Design the hand lever of an over-centre latch on a steel box. The datum is its pivot axis, with x outward and z up; the box's wall is at x = -5.

It turns on a shouldered pin: a 3.0 mm shank through one side, and a 2.2 mm tail through the other, with the shoulder 6.8 mm from the middle. The pin runs in a fixed mount 13 mm wide, rounded to 4 mm about the pivot. The lever also carries a cross tube of 3.2 mm diameter, which must sit at x = -0.1, z = -10.5 when shut. A wire bail pulls that tube with 140 N toward a point at x = -4.5, z = 18, and its legs stand about 20 mm apart inside.

Shut, the lever must stop on the wall, clear of the mount. It opens through 142°, onto the mount's plate, which is 0.9 mm thick and ends at z = 6. Open, it must clear the box's rim, a rolled bead of 1.5 mm radius about x = -1, z = 11.

A finger should release it with well under 30 N, and 30 N on the open tip must not bend it. Quantity: 200,000 a year.

The lever has to straddle a 13 mm mount, so it is a channel folded from strip, 13.6 mm inside and 15.4 mm outside. That passes between the bail's legs. A tongue runs down from its web to a tip 34.4 mm from the pivot, 3.3 times the distance to the tube. Shut, the bail's pull passes 1.7 mm from the pivot, so release takes 140 x 1.7 / 34.4 = 7 N before friction.

30 N at the tip bends the tongue's root, 11.8 mm wide, to about 280 MPa. That is too much for annealed 304, so I use quarter-hard strip of 0.91 mm, pressed in a progressive die and tumbled.

Each cheek has two round lobes of 4.2 mm radius. The lower ones land on the wall on either side of the mount and are the shut stop. Open, the web passes 0.7 mm under the box's rim. The tongue flares out by 35° and leaves about 10 mm for a fingertip. One pivot hole is 3.2 mm for the shank, the other 2.3 mm for the tail.

CAD program (FreeCAD, mm):

```python
"""Lever. Channel with two cheeks and a flared tongue; the rivet's axis is y, the web stands upright.

The origin is on the pivot axis. Shut, the lever is turned 11° from this, its tip toward the wall."""

import FreeCAD as App
import Part
from FreeCAD import Vector
from math import cos, radians, sin, sqrt

STRIP = 0.91
PIVOT, SLEEVE = Vector(5, 0, 40), Vector(4.9, 0, 29.5)  # distance out from the wall, height above the box's underside
PLAY, SNUG, ROOM = 0.2, 0.1, 0.3  # in running holes; in holes for what is set; on each side of the mount
BASE_W = 13
LOBE_R, CHEEK_SLOPE, WEB_TOP, WEB_LEAN = 4.2, 35, 0.5, 11
WEB_OFF = 6.8
FLARE_R, FLARE, TIP_L, TIP_R = 14, 35, 6, 5.7
RIVET_D = 3
TAIL_D = 2.2
SLEEVE_D = 3.2
FOLD = 2 * STRIP  # outside radius of the cheeks' bends
LEVER_W = BASE_W + 2 * (ROOM + STRIP)
Y = Vector(0, 1, 0)


def polar(length, angle):
    return Vector(length * cos(radians(angle)), 0, length * sin(radians(angle)))


def from_pivot(place):
    """A place seen from the pivot, with the web upright."""
    offset = place - PIVOT
    return polar(offset.x, WEB_LEAN) + polar(offset.z, WEB_LEAN + 90)


def block(back, width, radius):
    """Upright block with its back at x = back and the two edges there rounded."""
    length = back + 2 * LOBE_R
    box = Part.makeBox(length, width, 4 * LEVER_W, Vector(-2 * LOBE_R, -width / 2, -2 * LEVER_W))
    edges = [e for e in box.Edges if e.BoundBox.XMin > back - 0.01 and e.BoundBox.YLength < 0.01]
    return box.makeFillet(radius, edges)


def extrude_both(outline, depth):
    """Solid from an outline in the XZ plane, reaching depth to each side of it."""
    face = Part.Face(Part.Wire(outline))
    face.translate(Y * -depth)
    return face.extrude(Y * (2 * depth))


# One lobe round the rivet, and one round the sleeve that lands on the wall and stops the lever
sleeve = from_pivot(SLEEVE)
lobe = from_pivot(Vector(LOBE_R, 0, SLEEVE.z))
heel = lobe + polar(LOBE_R, -90 - CHEEK_SLOPE)
toe = heel + polar((WEB_OFF - FOLD - heel.x) / cos(radians(CHEEK_SLOPE)), -CHEEK_SLOPE)
neck = lobe * (LOBE_R / lobe.Length)
waist = lobe * 0.5 + Vector(lobe.Length / 2 - LOBE_R, 0, 0)
top = Vector(sqrt(LOBE_R**2 - WEB_TOP**2), 0, -WEB_TOP)

cheeks = extrude_both(
    [
        Part.Arc(top, Vector(0, 0, LOBE_R), neck).toShape(),
        Part.Arc(neck, waist, lobe - neck).toShape(),
        Part.Arc(lobe - neck, lobe - Vector(LOBE_R, 0, 0), heel).toShape(),
        Part.LineSegment(heel, toe).toShape(),
        Part.LineSegment(toe, Vector(WEB_OFF, 0, toe.z)).toShape(),
        Part.LineSegment(Vector(WEB_OFF, 0, toe.z), Vector(WEB_OFF, 0, -WEB_TOP)).toShape(),
        Part.LineSegment(Vector(WEB_OFF, 0, -WEB_TOP), top).toShape(),
    ],
    LEVER_W,
)
cheeks = cheeks.cut(Part.makeCylinder((TAIL_D + SNUG) / 2, 2 * LEVER_W, Y * -LEVER_W, Y))
cheeks = cheeks.cut(Part.makeCylinder((SLEEVE_D + SNUG) / 2, 2 * LEVER_W, sleeve - Y * LEVER_W, Y))

channel = block(WEB_OFF, LEVER_W, FOLD).cut(block(WEB_OFF - STRIP, LEVER_W - 2 * STRIP, FOLD - STRIP))
lever = channel.common(cheeks)

# the near cheek's hole is larger, for the rivet's shank
lever = lever.cut(Part.makeCylinder((RIVET_D + PLAY) / 2, LEVER_W, Y * -LEVER_W, Y))

root = toe.z - STRIP
centre = Vector(WEB_OFF - STRIP / 2 + FLARE_R, 0, root)
inner_r, outer_r = FLARE_R - STRIP / 2, FLARE_R + STRIP / 2
inner_root, outer_root = Vector(WEB_OFF, 0, root), Vector(WEB_OFF - STRIP, 0, root)
inner_end = centre + polar(inner_r, 180 + FLARE)
outer_end = centre + polar(outer_r, 180 + FLARE)
inner_tip = inner_end + polar(TIP_L, FLARE - 90)
outer_tip = outer_end + polar(TIP_L, FLARE - 90)

tongue = extrude_both(
    [
        Part.Arc(inner_root, centre + polar(inner_r, 180 + FLARE / 2), inner_end).toShape(),
        Part.LineSegment(inner_end, inner_tip).toShape(),
        Part.LineSegment(inner_tip, outer_tip).toShape(),
        Part.LineSegment(outer_tip, outer_end).toShape(),
        Part.Arc(outer_end, centre + polar(outer_r, 180 + FLARE / 2), outer_root).toShape(),
        Part.LineSegment(outer_root, Vector(WEB_OFF - STRIP, 0, toe.z)).toShape(),
        Part.LineSegment(Vector(WEB_OFF - STRIP, 0, toe.z), Vector(WEB_OFF, 0, toe.z)).toShape(),
        Part.LineSegment(Vector(WEB_OFF, 0, toe.z), inner_root).toShape(),
    ],
    LEVER_W / 2 - FOLD,
)

lever = lever.fuse(tongue).removeSplitter()
tip = min(lever.Faces, key=lambda face: face.CenterOfMass.z)
lever = lever.makeFillet(TIP_R, [e for e in tip.Edges if e.BoundBox.YLength < 0.01])

result = lever
Part.show(result)
```
